Fifty of these sheets make the 50 mm core that carries a servo motor's magnets, 1,500,000 a year. Each of two rows has eight flat-based magnets, 22 mm wide, 7 mm thick and 25 mm long, under a 0.3 mm wrap that ends at 72 mm diameter; the second row must stand 7.5° round from the first. The core is pressed on a 36.04 mm shaft with a groove 4 mm wide, its floor 16.4 mm from the axis, and passes on 14.3 N m at up to 3000 rpm, while the magnets' field turns with it.

Because the field turns with the core, its flux is steady and causes little loss. Plain DC01, 1 mm thick, does the job of dearer electrical steel. A compound die cuts bore and outline in one stroke, which keeps them true to each other.

The magnets' bases lie at 36 - 0.3 - 7 = 28.7 mm, so the outline has eight flats there. Ribs 1 mm high beside each flat place the magnet with 0.1 mm of play on either side. The torque pushes each of the 16 magnets with 14.3 / 0.0287 / 16 = 31 N.

A tab 3.95 mm wide runs in the shaft's groove. It stands 3.75° off the middle of a flat, half the stagger. Half the sheets go on turned over, which shifts their flats by 7.5°, so one die serves both rows. The 36 mm bore gives 0.04 mm of press.

The part in CadQuery (millimetres):

```python
"""Rotor lamination."""

import math
import cadquery as cq

LEAD_IN = 0.5
SEAT_D = 36
SPLINE_W, SPLINE_DEPTH, SPLINE_PLAY = 4, 1.6, 0.05      # a groove along the seat takes a tab of each lamination
PUNCH_R = 0.3
ROTOR_D, WRAP_T, ROTOR_SHEET = 72, 0.3, 1
POLES = 8
MAGNET_T = 7
MAGNET_W = 22
MAGNET_PLAY = 0.1
STAGGER = 7.5
FLAT_AT = ROTOR_D / 2 - WRAP_T - MAGNET_T
POLE_RIB = 1


def turned(point, angle):
    """A point turned about the axis."""
    c, s = math.cos(math.radians(angle)), math.sin(math.radians(angle))
    return (point[0] * c - point[1] * s, point[0] * s + point[1] * c)


SPLINE_FLOOR = SEAT_D / 2 - SPLINE_DEPTH
ROTOR_CORNERS = [turned(corner, pole * 360 / POLES - STAGGER / 2) for pole in range(POLES)
                 for half in [MAGNET_W / 2 + MAGNET_PLAY] for corner in ((FLAT_AT + POLE_RIB, -half), (FLAT_AT, -half), (FLAT_AT, half), (FLAT_AT + POLE_RIB, half))]


def rotor_bore():
    """Its tab stands half the stagger off a pole, so the second stack is the first turned over."""
    tab = (
        cq.Workplane("XY")
        .center(0, SPLINE_FLOOR + 0.1 + SPLINE_DEPTH)
        .rect(SPLINE_W - SPLINE_PLAY, 2 * SPLINE_DEPTH)
        .extrude(ROTOR_SHEET)
        .edges("|Z")
        .fillet(LEAD_IN)
    )
    return cq.Workplane("XY").circle(SEAT_D / 2).extrude(ROTOR_SHEET).cut(tab)


lamination = (
    cq.Workplane("XY")
    .polyline(ROTOR_CORNERS)
    .close()
    .extrude(ROTOR_SHEET)
    .edges("|Z")
    .fillet(PUNCH_R)
    .cut(rotor_bore())
)

result = lamination
```
